Two doors close the back of a cabinet that holds electrics on one side and water on the other. One design should serve both, hung left or right. 200 a year.

Distances are from the hinge pin across the door, and from mid-height.

- Opening: from −1 to 324 across, ±433.5 high.
- Shut, the door is flush and rests on a lip 14 mm behind the face, between 310 and 324.
- Two hinges at ±320; each door leaf has two 4.2 tapping screws, 13 from the pin and 14 apart.
- Cam lock, 19 mm with flats at 16, at 298 across, mid-height.
- A 120 mm fan (holes on a 105 square, M4) at 161.5 across, 270 above the middle, and a second air opening low down; each at least 4,000 mm² open, with no gap that a finger enters.
- Opened daily by hand.
- Earth: an M6 weld stud inside, at 94 across, mid-height, with bare metal under its lug.

To hang on either side, the door has to look the same upside down. So lock and hinges are symmetrical about mid-height, and both ends get the same vent and fan holes, though only the upper one carries a fan.

I fold a shallow pan from 1.5 mm DC01, 321 × 863, which leaves about 2 mm all round. Its flanges are 14 deep, exactly the depth of the lip, so their edge is the door's stop and the face comes flush. They also stiffen a sheet that would otherwise flap. The corners are relieved and close to a 0.5 mm seam without welding.

Each vent has nine slots, 90 × 6: about 4,800 mm² open, and too narrow for a finger. They lie within the fan's hole square.

Hinge screws cut into 3.4 mm holes. The lock's hole keeps the two flats, so the barrel can't turn with the key. Outline and slots are broken 0.3 before folding. The earth stud is a piece of its own, so the program doesn't show it: it is welded on inside after folding, and masked before coating. No door goes into service without its earth lead.

The part in CadQuery (millimetres):

```python
"""Door. A shallow pan on its face, with a vent at each end; turned over, it is the other door.
Origin: the middle of the outer face, with y up and z into the cabinet. The hinge pin is at x = 161.5, and distances across the door run from there toward -x.
DOOR_X0, DOOR_X1, HINGE_X and LOCK_X count from the cabinet's middle."""

import math

import cadquery as cq

COUNTER = 930  # counter above the floor
WIDTH = 1130
CORNER = 120
TOP_T = 12
BACKER_T = 15
SKIN_T, SKIN_BOTTOM, SKIN_GAP = 1.5, 35, 1
EDGE_BREAK = 0.3  # brushed onto the cut edges that a hand meets, before bending and coating
BACKER_Z = COUNTER - TOP_T - BACKER_T
SKIN_TOP = BACKER_Z - SKIN_GAP
REAR_FLAT = 20
PILOT = 3.4
PASS = 5
PANEL_W = 200
DOOR_T = 14
DOOR_GAP = 2
DOOR_SEAM = 0.5
DOOR_X0, DOOR_X1 = PANEL_W / 2 + DOOR_GAP, WIDTH / 2 - CORNER - REAR_FLAT - DOOR_GAP
DOOR_W = DOOR_X1 - DOOR_X0
DOOR_H = SKIN_TOP - SKIN_BOTTOM - 2 * DOOR_GAP
HINGE_SCREW_X = 13
HINGE_UP = 320
DOOR_LEAF_SCREWS = 14
LOCK_X = 126
FAN = 120
FAN_HOLES = 105
VENT_UP = 270
UP = (True, True, False)


def channel(width, length, height, t):
    """A U that stands on its back, with these outside sizes, bent on an inside radius t. It runs along y."""
    outer = cq.Workplane("XY").box(width, length, height, centered=UP).edges("|Y and <Z").fillet(2 * t)
    inner = (
        cq.Workplane("XY", origin=(0, 0, t))
        .box(width - 2 * t, length, height, centered=UP)
        .edges("|Y and <Z")
        .fillet(t)
    )
    return outer.cut(inner)


def pan(width, length, height, t, gap=0.2):
    """A sheet on z = 0 with four flanges folded up, and corners that close to a gap above their reliefs."""
    relief = 3 * t  # corner reliefs
    upper = cq.Workplane("XY", origin=(0, 0, relief))
    ends = upper.rarray(1, length - t, 1, 2).box(width, t, height - relief, centered=UP)
    sides = upper.rarray(width - t, 1, 2, 1).box(t, length - 2 * (t + gap), height - relief, centered=UP)
    return (
        channel(width, length - 2 * relief, height, t)
        .union(channel(length, width - 2 * relief, height, t).rotate((0, 0, 0), (0, 0, 1), 90))
        .union(ends)
        .union(sides)
    )


def on_outline(edge):
    """True for the edges of the outline, the slots and the lock's hole, on both sides of the sheet."""
    c = edge.Center()
    bend_line = edge.Length() > FAN and c.z < DOOR_T / 2
    # an edge that crosses the sheet has its middle halfway through it
    across = (
        abs(c.z - SKIN_T / 2) < 1e-3
        or abs(abs(c.x) - (DOOR_W - SKIN_T) / 2) < 1e-3
        or abs(abs(c.y) - (DOOR_H - SKIN_T) / 2) < 1e-3
    )
    return not bend_line and not across


HINGE_X = DOOR_X1 + DOOR_GAP / 2
DOOR_MID = (DOOR_X0 + DOOR_X1) / 2
DOOR_LEAF_HOLES = [
    (HINGE_X - HINGE_SCREW_X - DOOR_MID, up + z / 2)
    for up in (-HINGE_UP, HINGE_UP)
    for z in (-DOOR_LEAF_SCREWS, DOOR_LEAF_SCREWS)
]
VENT_SLOTS = [(0, up + 11 * i) for up in (-VENT_UP, VENT_UP) for i in range(-4, 5)]
VENT_HOLES = [
    (x, up + y)
    for up in (-VENT_UP, VENT_UP)
    for x in (-FAN_HOLES / 2, FAN_HOLES / 2)
    for y in (-FAN_HOLES / 2, FAN_HOLES / 2)
]


def lock_hole(play=0):
    """A round hole with two flats."""
    r, y = 9.5 + play, 8 + play
    x = math.sqrt(r**2 - y**2)
    return (
        cq.Workplane("XY", origin=(LOCK_X - DOOR_MID, 0, 0))
        .moveTo(-x, -y)
        .lineTo(x, -y)
        .threePointArc((r, 0), (x, y))
        .lineTo(-x, y)
        .threePointArc((-r, 0), (-x, -y))
        .close()
        .extrude(SKIN_T)
    )


slots = cq.Workplane("XY").pushPoints(VENT_SLOTS).slot2D(FAN - 30, 6).extrude(SKIN_T)
door = pan(DOOR_W, DOOR_H, DOOR_T, SKIN_T, DOOR_SEAM).cut(slots).cut(lock_hole(0.15))
door = door.edges().filter(on_outline).chamfer(EDGE_BREAK)

# Round holes stay as cut: they lie under screws, but for the four at the lower vent, which are too small for a finger.
door = door.cut(cq.Workplane("XY").pushPoints(VENT_HOLES).circle(PASS / 2).extrude(SKIN_T))
door = door.cut(cq.Workplane("XY").pushPoints(DOOR_LEAF_HOLES).circle(PILOT / 2).extrude(SKIN_T))

result = door
```
